When a small walking robot falls on its arm, the arm's bracket tilts on the servo output that carries it. With all parts at their nominal sizes, this part must stop that tilt within about one and a half degrees, yet it must never touch the bracket or the horn in normal turning. Measured from the shoulder axis and the outer face of a 1.2 mm plate: the horn is 20 mm across; the bracket's flat aluminium web turns 3.5 mm above the plate and reaches 21 mm to each side along its length and 10 mm across it; two 2.2 mm holes lie in the plate at 12.6 mm on opposite sides, with free space behind them. Parts stray by up to 0.2 mm along the axis and 0.35 mm sideways. Indoor use, no lubrication, 2,000 a year.

The stop has to sit close to the web without rubbing, so the stray sizes set everything. A ring 3.25 mm high, held against the plate, leaves 0.25 mm under the web, just over the 0.2 mm that the parts stray. Its bore of 20.8 mm leaves 0.4 mm round the horn, against 0.35 mm.

Along the web, the gap closes at the ring's rim, at 0.25 / 14.6, or 1°. Across it, the web's own edge sets the angle: 0.25 / 10, or 1.4°.

Acetal slides on aluminium without grease when they do touch. Injection moulding gives ring and pegs in one shot, and bore, rim and pegs carry a slight taper for release. Two pegs, 2 mm long and 2.1 mm thick at the root, go through the plate's holes and keep the ring from turning. The web above keeps it from falling out, but plain pegs wouldn't hold it down: they would be 0.1 mm slack in their holes, so the ring could slide out by the whole 0.25 mm and rub on the turning web. So each peg has three small crush ribs, 2.4 mm across their crests at the root, which grip the 2.2 mm hole when the ring is pressed home; it needs no screw. Toward the tip the ribs taper to 2.1 mm across, so that they enter the hole freely. The top edges are chamfered by 0.3 mm, so a tilted web doesn't meet a sharp corner.

The part in FreeCAD (millimetres):

```python
"""Shoulder ring."""

import FreeCAD as App
import Part
from FreeCAD import Vector

SERVO_H = 35.6
SERVO_TOP = SERVO_H / 2
HORN_D = 20
SILVER, BLACK = 1.5, 1.2
YOKE_OUT = 24
YOKE_IN = YOKE_OUT - SILVER
PLATE_OUT = SERVO_TOP + BLACK
RING_D = 30
RING_PLAY, RING_SIDE_PLAY = 0.25, 0.4  # to the yoke and round the horn; servo, plate and ring stray by 0.2 and 0.35 at the worst
RING_H, RING_BORE = YOKE_IN - PLATE_OUT - RING_PLAY, HORN_D + 2 * RING_SIDE_PLAY
PEG_D, PEG_L, PEG_AT = 2.1, 2, 12.6
RIB_D, RIB_TIP_D, RIB_R = 2.4, 2.1, 0.3  # a peg's crush ribs: across their crests at the root and at the tip, and each rib's radius at the root


def either_side(points):
    return [(k * y, z) for y, z in points for k in (1, -1)]


def make_shoulder_ring():
    """Backs a shoulder yoke. The arm turns on the servo's own bearing, clear of the ring, which stops the yoke when a fall tilts it by a degree. Two pegs locate it on the plate, and their crush ribs hold it down."""
    ring = Part.makeCone(RING_D / 2, RING_D / 2 - 0.1, RING_H)
    ring = ring.cut(Part.makeCone(RING_BORE / 2 + 0.05, RING_BORE / 2, RING_H))
    ring = ring.makeChamfer(0.3, [e for e in ring.Edges if e.CenterOfMass.z > RING_H - 0.01])
    pegs = []
    for x, y in either_side([(PEG_AT, 0)]):
        tip = Vector(x, y, -PEG_L)
        pegs.append(Part.makeCone(PEG_D / 2 - 0.1, PEG_D / 2, PEG_L, tip))
        # each rib's seam faces the peg's axis, so it is buried in the peg
        rib = Part.makeCone(RIB_R - (RIB_D - RIB_TIP_D) / 2, RIB_R, PEG_L, tip - Vector(RIB_D / 2 - RIB_R, 0, 0))
        pegs += [rib.rotated(tip, Vector(0, 0, 1), angle) for angle in (60, 180, 300)]
    return ring.multiFuse(pegs).removeSplitter()


result = make_shoulder_ring()
Part.show(result)
```
